Two equal pieces, one above and one below, guide an actuator's piston in its tube and stop it from turning. Dimensions are from the piston's axis.
- Tube, anodised aluminium: bore 38 mm (+0.16), keyways 10 mm wide (+0.09) with their floor at 20.5 mm and mouths rounded 0.5 mm.
- Piston: a groove 33 mm in diameter and 15 mm wide. At its middle two 4 mm radial holes, one above and one below, lead to the ball nut, whose surface lies at 12 mm.
- Together the pair resists 1.5 N m at peak, and the piston may turn by no more than 1 degree each way.
- Sliding speed 300 mm/s, greased once.
- They are fitted before the piston enters the tube, and mustn't fall off on the way in.
- 6,000 pieces a year.

POM slides well on anodised aluminium with little grease, and a moulding puts shoe, key and fastening into one piece.

The back is 37.6 mm in diameter, 0.4 mm under the bore. Instead of a solid key, which would sink in the mould, there are two rails 2.5 mm wide, 9.7 mm over both. That leaves 0.15 mm a side at 20 mm from the axis, so 0.43 degrees; in the widest keyway it is 0.195 mm, so 0.56 degrees. At peak each shoe bears about 39 N on a flank of roughly 1.3 x 11 mm, or 2.7 MPa. The rail roots have a 0.6 mm radius.

A peg of 4.1 mm presses into the piston's hole and holds the shoe during assembly. In use it also keeps the shoe from turning round the groove: at peak it bears about 52 N at 14.5 mm from the axis, or 4.5 MPa of shear across its cored section, which is little for POM. It is 4.3 mm long and ends 0.2 mm short of the nut. A 1.5 mm core from the back keeps it from sinking. The end faces have 0.6 degrees of draft, and 0.8 mm lead-ins help shoe and rails into the tube.

CAD program (CadQuery, mm):

```python
"""Rotation stopper. A half shoe: it bears in the tube's bore, its peg is pressed into the piston, and its two rails run on the flanks of a keyway."""

import math
import cadquery as cq

LEAD_IN = 0.5
EDGE = 0.3
KEYWAY_WIDTH, KEYWAY_TOP = 10, 20.5
SHOE_SEAT, SHOE_GROOVE, PEG_HOLE, PEG_PRESS, PEG_LENGTH, PEG_CORE = 33, 15, 4, 0.1, 4.3, 1.5
SHOE_D, SHOE_WIDTH, SHOE_PLAY, SHOE_SPLIT, SHOE_DRAFT, SHOE_LEAD_IN = 37.6, 36.9, 0.1, 2, 0.6, 0.8
KEY_PLAY, KEY_RAIL, KEY_ROOT_R = 0.3, 2.5, 0.6

PEG_CORE_AT = (0, (SHOE_SEAT - PEG_LENGTH) / 2, 0)

key, top, half = KEYWAY_WIDTH - KEY_PLAY, KEYWAY_TOP - LEAD_IN, SHOE_GROOVE / 2 - SHOE_PLAY
lean = (top - SHOE_SPLIT) * math.tan(math.radians(SHOE_DRAFT))

rails = (
    cq.Workplane("XZ")
    .rarray(key - KEY_RAIL, 1, 2, 1)
    .rect(KEY_RAIL, 2 * (half - SHOE_LEAD_IN - EDGE))
    .extrude(-top)
    .edges("|Y and (<X or >X)")
    .chamfer(SHOE_LEAD_IN)
)
envelope = (
    cq.Workplane("YZ")
    .polyline([(SHOE_SPLIT, -half), (top, lean - half), (top, half - lean), (SHOE_SPLIT, half)])
    .close()
    .extrude(SHOE_WIDTH / 2, both=True)
)
peg = (
    cq.Workplane("XZ", origin=(0, SHOE_SEAT / 2 - PEG_LENGTH, 0))
    .circle((PEG_HOLE + PEG_PRESS) / 2)
    .extrude(-(PEG_LENGTH + LEAD_IN))
    .faces("<Y")
    .chamfer(LEAD_IN)
)
peg_core = cq.Workplane("XZ", origin=PEG_CORE_AT).circle(PEG_CORE / 2).extrude(-SHOE_D)

shoe = (
    cq.Workplane("XY")
    .cylinder(2 * half, SHOE_D / 2)
    .edges("%CIRCLE")
    .chamfer(SHOE_LEAD_IN)
    .union(rails)
    .edges("|Z")
    .filter(lambda e: abs(math.hypot(e.Center().x, e.Center().y) - SHOE_D / 2) < 0.01 and abs(e.Center().x) < key)
    .fillet(KEY_ROOT_R)
    .cut(cq.Workplane("XY").cylinder(SHOE_GROOVE, SHOE_SEAT / 2))
    .intersect(envelope)
    .union(peg)
    .cut(peg_core)
)

result = shoe
```
